One side of a pulley housing has to be closed by a part that also carries a sealed 12 x 28 x 8 mm ball bearing, loaded with up to 380 N by the belt. Depths count from the housing's side face. There is a recess 46.4 mm across and 5.5 mm deep with four M3 threads in its floor on a 41 mm circle, then a 35 mm bore. Round each thread a 6 mm pocket, as deep as the recess, cuts 0.3 mm into the recess's wall to make room for the screw's head. The bearing's inner side lies 12.5 mm deep. A 12 mm shaft may pass out through the middle, and a motor bracket lies flat on the face, so nothing may stand proud. The bearing on the shaft's other end already rests against a shoulder in the housing. Carton dust is about; 4,000 are needed a year.

The bearing must run in line with the housing's bore, so the spigot and the bearing seat are turned in one chucking, from 6061-T6 bar. The spigot is 34.97 mm across, for a close fit in the 35 mm bore, and reaches 12.5 mm deep, so it ends level with the bearing. That leaves a 3.5 mm wall round the 28 mm seat.

The seat is 8.25 mm deep for an 8 mm bearing. The 0.25 mm of float means that the screws never squeeze the bearings against each other. A 21 mm relief, 0.8 mm deep, keeps the turning inner ring off the metal, and a 16 mm opening clears the shaft by 2 mm all round.

The 46 mm flange fills the recess's 5.5 mm depth. Its screw heads are sunk 3 mm, which puts them flush for the bracket and leaves 2.5 mm of metal under each.

The model, in CadQuery:

```python
"""Bearing cover. The outer face is at z = 0, the spigot points to +Z."""

import cadquery as cq

WIDTH = 50
EDGE = 0.4
CLEAR = {3: 3.2, 4: 4.5}
HUB_L = 25
BEARING_D = 28
BEARING_W = 8
SEAT_Y = HUB_L / 2 + BEARING_W
EYE_D = 16
COVER_D = 46
COVER_T = 5.5
COVER_PCD = 41
COVER_HEAD_D, COVER_HEAD_H = 6, 3
CHAMBER_D, SPIGOT_PLAY, END_FLOAT = 35, 0.03, 0.25
RELIEF_D, RELIEF = 21, 0.8                   # clears the inner ring
COVER_L = WIDTH / 2 - HUB_L / 2
COVER_SEAT_Z = WIDTH / 2 - SEAT_Y - END_FLOAT
SPIGOT_D = CHAMBER_D - SPIGOT_PLAY

cover = (
    cq.Workplane("XY")
    .circle(COVER_D / 2)
    .extrude(COVER_T)
    .union(cq.Workplane("XY").circle(SPIGOT_D / 2).extrude(COVER_L))
    .faces(">Z")
    .workplane(origin=(0, 0, 0))
    .cboreHole(EYE_D, BEARING_D, COVER_L - COVER_SEAT_Z)
    .faces(">Z")
    .workplane(origin=(0, 0, 0))
    .hole(RELIEF_D, COVER_L - COVER_SEAT_Z + RELIEF)
    .faces("<Z or >Z")
    .edges()
    .chamfer(EDGE)
    .faces("<Z")
    .workplane(origin=(0, 0, 0))
    .polarArray(COVER_PCD / 2, 0, 360, 4)
    .cboreHole(CLEAR[3], COVER_HEAD_D, COVER_HEAD_H)
)

result = cover
```
